A steered robot wheel turns on two short pins, one above its axle and one below. The axle lies between them, so a single long pin can't pass. The same pin should serve both places. Distances run from its inner end.

- 0 to 14 mm: held in a reamed 12 mm bore in the aluminium knuckle. A 5 mm spring pin crosses at 7 mm.
- 14 to 22 mm: carries the inner ring of a 12 mm ball bearing, with 230 N across it.
- 23.5 to 33.5 mm, upper place only: a steering servo's socket, 12.2 mm round with flats 8.08 mm apart, turns the pin with up to 20 N m. The spring pin runs at right angles to these flats.

Salt water can reach the lower pin. The bearing must go on by hand and not fret. We need 400 a year.

The servo's socket decides the material. With 20 N m and about 3 mm of effective lever on each flat, each carries some 3.3 kN, which would soon bruise a soft pin. Martensitic 420 stainless hardens to 48 HRC and resists salt better than a plain hardening steel.

The pin is a plain 12 mm stub, 33 mm long, without a shoulder, so it can be ground centreless to a close push fit in the bearing. It is turned with grinding stock; flats and cross hole are machined before hardening.

Two flats, 8 mm apart and 10 mm long, enter the socket with 0.08 mm of play. The 5 mm cross hole at 7 mm takes the torque into the knuckle and keeps the pin from sliding out. Chamfers of 0.5 mm start it into bore and bearing. The lower pin simply leaves its flats unused, which saves a second part.

The model, in CadQuery:

```python
"""Kingpin."""

import cadquery as cq

KINGPIN_D = 12
KINGPIN_IN = 14
KINGPIN_L = 33
FLATS = 8
FLATS_L = 10
CROSS_PIN_D = 5


def make_kingpin():
    """A stub with a hole for its cross pin, and two flats for the servo's socket."""
    pin = (
        cq.Workplane("XY")
        .circle(KINGPIN_D / 2)
        .extrude(KINGPIN_L)
        .edges("%CIRCLE")
        .chamfer(0.5)
        .faces(">Z")
        .workplane()
        .pushPoints([(s * (FLATS + KINGPIN_D) / 2, 0) for s in (-1, 1)])
        .rect(KINGPIN_D, KINGPIN_D)
        .cutBlind(-FLATS_L)
    )
    cross_pin = (
        cq.Workplane("YZ")
        .center(0, KINGPIN_IN / 2)
        .circle(CROSS_PIN_D / 2)
        .extrude(KINGPIN_D, both=True)
    )
    return pin.cut(cross_pin)


result = make_kingpin()
```
